- Sits on the shaft of a miniature brushed motor and drives the first gear of a servo.
- All heights from the pinion's underside.
- Shaft: steel, 1.0 mm, its end at 1.8 mm. A short knurl, 1.06 mm across, lies between 0.1 and 0.6 mm.
- The motor's fixed bush ends 0.1 mm below. A fixed hole of 4.04 mm surrounds the pinion up to 0.65 mm.
- Driven gear: nylon, 47 teeth of module 0.2, 9.64 mm across, 5.6 mm away, from 0.85 to 1.75 mm. Its teeth are 0.20 mm thick on the pitch circle.
- Another gear passes overhead at 3.15 mm.
- 26,000 rpm; 1 N·mm at stall, in both directions; damp air.
- It goes on by hand press, and its height must come right without measuring.
- 2,000,000 needed yearly.

At 1 N·mm the teeth see only 1 / 0.9 = 1.1 N. Grip on the shaft is the harder part, because between root and bore there is just 0.22 mm of plastic. A knurl there could split it.

So the pinion gets a hub, 3.0 mm across and 0.7 high, and the knurl bites inside that, with almost 1 mm of wall round it. On the plain shaft the 0.99 mm bore is a light press. The hub turns freely in the 4.04 mm hole and ends 0.15 mm under the driven gear.

The bore is blind, 1.8 mm deep. The worker presses until the shaft bottoms, and the height is right.

Nine teeth fill the 5.6 mm centres. They are shifted outward, to 2.36 mm across the tips, which thickens their roots. They run up to 2.5 mm, past both faces of the driven gear. It is moulded in nylon 6, with 0.06 mm of tip clearance for swelling.

CAD program (OpenSCAD, mm):

```openscad
// Motor pinion.

$fn = 96;

FIT_PLAY = 0.02;
MESH_1 = [0.2, 9, 47];
TOOTH_FORM = [1.95, 1.4, 0.6, 0.2];
PINION_FILLET = 0.25;
TIP_CLEARANCE = 0.06;  // more where both gears are nylon
PRESSURE_ANGLE = 20;
FLANK_POINTS = [for (i = [0:12]) pow(i / 12, 2)];  // shares of a flank's height, closer where the involute bends most
PINION_H = 2.5;
PINION_HUB_D = 3.0;
PINION_HUB_H = 0.7;
PINION_GRIP = 0.01;
PINION_BORE_DEPTH = 1.8;  // blind, so that the shaft's end sets the pinion's height
MOTOR_SHAFT_D = 1.0;
KNURL_D = 1.06;

ROOT_STEPS = 8;
eps = 0.01;

function polar(r, angle) = [r * cos(angle), r * sin(angle)];

// Half of a tooth's angle at radius r.
function half(r, base_r, teeth, thickness) =
    let (roll = acos(min(base_r / r, 1)))
    (thickness / teeth + tan(PRESSURE_ANGLE) - tan(roll)) * 180 / PI - PRESSURE_ANGLE + roll;

// Spur teeth; the first one points that many degrees from +X. Each gap's floor follows the root circle.
module involute_teeth(module_size, teeth, thickness, addendum, mate_addendum, clearance, first) {
    pitch_r = module_size * teeth / 2;
    base_r = pitch_r * cos(PRESSURE_ANGLE);
    tip_r = pitch_r + module_size * addendum;
    root_r = pitch_r - module_size * mate_addendum - clearance;
    foot_r = max(base_r, root_r);
    foot_half = half(foot_r, base_r, teeth, thickness);

    flank = [
        for (share = FLANK_POINTS)
            let (r = foot_r + share * (tip_r - foot_r))
            [r, half(r, base_r, teeth, thickness)]
    ];
    last = len(flank) - 1;
    step = 360 / teeth;
    gap = step - 2 * foot_half;

    polygon([
        for (k = [0:teeth - 1])
            let (a = first + k * step)
            each [
                for (p = flank) polar(p[0], a - p[1]),
                polar(tip_r, a),
                for (i = [last:-1:0]) polar(flank[i][0], a + flank[i][1]),
                for (i = [0:ROOT_STEPS]) polar(root_r, a + foot_half + gap * i / ROOT_STEPS)
            ]
    ]);
}

// One gap points toward the wheel. Its floor follows the root circle, clear of the corners of the wheel's broad tips.
module pinion_teeth(mesh, toward) {
    fillet_r = mesh[0] * PINION_FILLET;
    offset(r = -fillet_r)
        offset(delta = fillet_r)
            involute_teeth(mesh[0], mesh[1], TOOTH_FORM[0], TOOTH_FORM[1], TOOTH_FORM[2],
                           TIP_CLEARANCE, toward + 180 / mesh[1]);
}

module shaft_bore() {
    sink_r = KNURL_D / 2 + FIT_PLAY;
    translate([0, 0, -eps]) {
        cylinder(h = PINION_BORE_DEPTH + eps, d = MOTOR_SHAFT_D - PINION_GRIP);
        cylinder(h = sink_r + eps, r1 = sink_r + eps, r2 = 0);
    }
}

difference() {
    union() {
        cylinder(h = PINION_HUB_H, d = PINION_HUB_D);
        linear_extrude(height = PINION_H) pinion_teeth(MESH_1, 180);
    }
    shaft_bore();
}
```
